Inside a welding carriage a magnet unit swings by 4° on a fixed 6 mm pin. Something must keep the unit from wandering along that pin into the drive chain. Datum: the frame's middle plane, measured along the pin.
- The frame's inner walls are at −28 and +28 mm. From 2.5 mm past the pin's axis, toward the frame's end, they curve inward into corners of 6.5 mm radius; the unit's side plates reach 4.6 mm past that axis.
- The unit's steel side plates, in their proper place, have outer faces at −27.5 and +19.5 mm.
- Total float along the pin: 1 mm at most.
- On the plus side a moving chain passes 4.5 mm from the pin's axis.
- Strong magnets are close by, and there is fine steel dust. The place can't be greased in service.
- 300 a year.

The left plate already stops against the frame's rounded corner after 0.15 mm, so only the 8.5 mm gap on the right needs filling. A plain ring 8.2 mm long leaves 0.3 mm to the flat wall, but its rim reaches 4 mm past the pin's axis, where the corner stands 0.18 mm proud. That leaves 0.12 mm there, and 0.27 mm of float in all. The tolerances of the frame, the magnet unit and the ring can use that up, and the unit would jam. So I make the ring 7.9 mm long: that leaves 0.42 mm on the right and 0.57 mm in all, within the 1 mm allowed.

The chain decides the outside diameter. At 8 mm the ring clears it by 0.5 mm. The bore is 6.2 mm, loose on the pin, which leaves a 0.9 mm wall; that is enough, as it only takes light end thrust. I turn it from phosphor bronze, which runs dry against the steel side plate and doesn't gather steel dust as a magnetised steel ring would.

The part in build123d (millimetres):

```python
"""Pivot spacer. Z runs along the pin, toward plus; z = 0 is the end at the right side plate, 19.5 from the frame's middle plane."""

from build123d import *

def both(size, centre=0):
    return centre - size, centre + size


FRAME_X = 38
FRAME_WALL = 10
DRIVE_X = -4
YOKE_X = 20.5
CHEEK_T = 3
PIVOT_D = 6
CHEEK_XS = both(YOKE_X + CHEEK_T / 2, DRIVE_X)
SPACER_BORE = PIVOT_D + 0.2
SPACER_D = 8


def turned(*profile, mode=Mode.ADD):
    """Revolves corners (diameter, z) about Z; a third number chamfers that corner."""
    with BuildSketch(Plane.XZ) as section:
        Polygon(*[(c[0] / 2, c[1]) for c in profile], align=None)
        for corner in profile:
            if len(corner) == 3:
                chamfer(section.vertices().sort_by_distance((corner[0] / 2, corner[1], 0))[0], corner[2])
    revolve(section.sketch, Axis.Z, mode=mode)


inner = SPACER_BORE
outer = SPACER_D
length = FRAME_X - FRAME_WALL - CHEEK_XS[1] - CHEEK_T / 2 - 0.6  # the frame's rounded corner takes 0.18 of this gap
edge = ()

with BuildPart() as piece:
    turned((inner, 0, *edge), (outer, 0, *edge), (outer, length, *edge), (inner, length, *edge))

result = piece.part
```
